This tyre gives a small classroom robot its grip on tables and smooth floors. It goes by hand onto a plastic rim, 26 mm in diameter and 6.5 mm wide, which has a bead round its middle: 0.7 mm high, 2.6 mm wide at the root and 1.2 mm at the top. Fitted, it should measure between 30 and 33 mm across, since a connector stands close to the wheel. With the robot evenly loaded from side to side it carries 0.4 to 0.6 N, and must then pull with 0.23 N without slipping on floor or rim, in dry rooms at 10 to 35 °C. The yearly need is 4,000.

Pulling 0.23 N under 0.4 N asks for a friction of about 0.6, so the tyre is a soft rubber: silicone, compression moulded, which suits a small ring at 4,000 a year.

Its bore is 25.1 mm, 3.5% under the rim, so it grips by its own stretch. A groove 0.75 mm deep takes the bead and keeps the tyre from walking off sideways. It is an undercut in the mould, but the rubber stretches off the ring that forms it.

Fitted, the tread is 32 mm across. It drops by 1.2 mm in radius from the middle to the edges, and the shoulders are rounded to 0.8 mm. Ninety grooves run across it, 0.45 mm wide and 0.3 mm deep in the middle, fading out at the shoulders. Under them, 2 mm of rubber remains above the bead. At 6.3 mm wide, the tyre stays just inside the rim's faces.

The model draws bore and tread free, as they are moulded. The tread is moulded at 31.2 mm, and the stretch brings it to 32 mm. Moulded at 32 mm, it would swell to about 32.7 mm on the rim, which leaves too little below 33 mm for the tolerance of a rubber moulding.

The model, in build123d:

```python
"""Tyre."""

import math
from build123d import *

WHEEL_D = 32  # over the fitted tyre
RIM_D = 26
BEAD_H, BEAD_ROOT, BEAD_TOP = 0.7, 2.6, 1.2  # keeps the tyre on the rim
TYRE_W, TYRE_SHOULDER, TYRE_CROWN = 6.3, 0.8, 1.2
TYRE_STRETCH = 0.9  # its bore is drawn free, 3.5% under the rim
TREAD_SWELL = 0.8  # its tread is drawn free too; the stretch adds this to its diameter
RIBS, GROOVE_W, GROOVE_DEEP = 90, 0.45, 0.3
DRAFT = 1

half, seat, tread = TYRE_W / 2, (RIM_D - TYRE_STRETCH) / 2, (WHEEL_D - TREAD_SWELL) / 2
lip = seat - half * math.tan(math.radians(DRAFT))
with BuildPart() as tyre:
    with BuildSketch(Plane.XZ) as section:
        with BuildLine():
            Polyline((tread - TYRE_CROWN, half), (lip, half), (seat, BEAD_ROOT / 2 + 0.05), (seat + BEAD_H + 0.05, BEAD_TOP / 2 + 0.05),
                     (seat + BEAD_H + 0.05, -BEAD_TOP / 2 - 0.05), (seat, -BEAD_ROOT / 2 - 0.05), (lip, -half), (tread - TYRE_CROWN, -half))
            ThreePointArc((tread - TYRE_CROWN, -half), (tread, 0), (tread - TYRE_CROWN, half))
        make_face()
        fillet(section.vertices().group_by(Axis.X)[-1], TYRE_SHOULDER)
    revolve(axis=Axis.Z)
    with BuildPart(mode=Mode.PRIVATE) as groove:  # follows the crown, across the tread
        with BuildSketch(Plane.XZ):
            with BuildLine():
                edge = tread - TYRE_CROWN - GROOVE_DEEP / 2
                ThreePointArc((edge, -half), (tread - GROOVE_DEEP, 0), (edge, half))
                Polyline((edge, half), (tread + 1, half), (tread + 1, -half), (edge, -half))
            make_face()
        extrude(amount=GROOVE_W / 2, both=True)
    with PolarLocations(0, RIBS, start_angle=180 / RIBS):
        add(groove.part, mode=Mode.SUBTRACT)

result = tyre.part
```
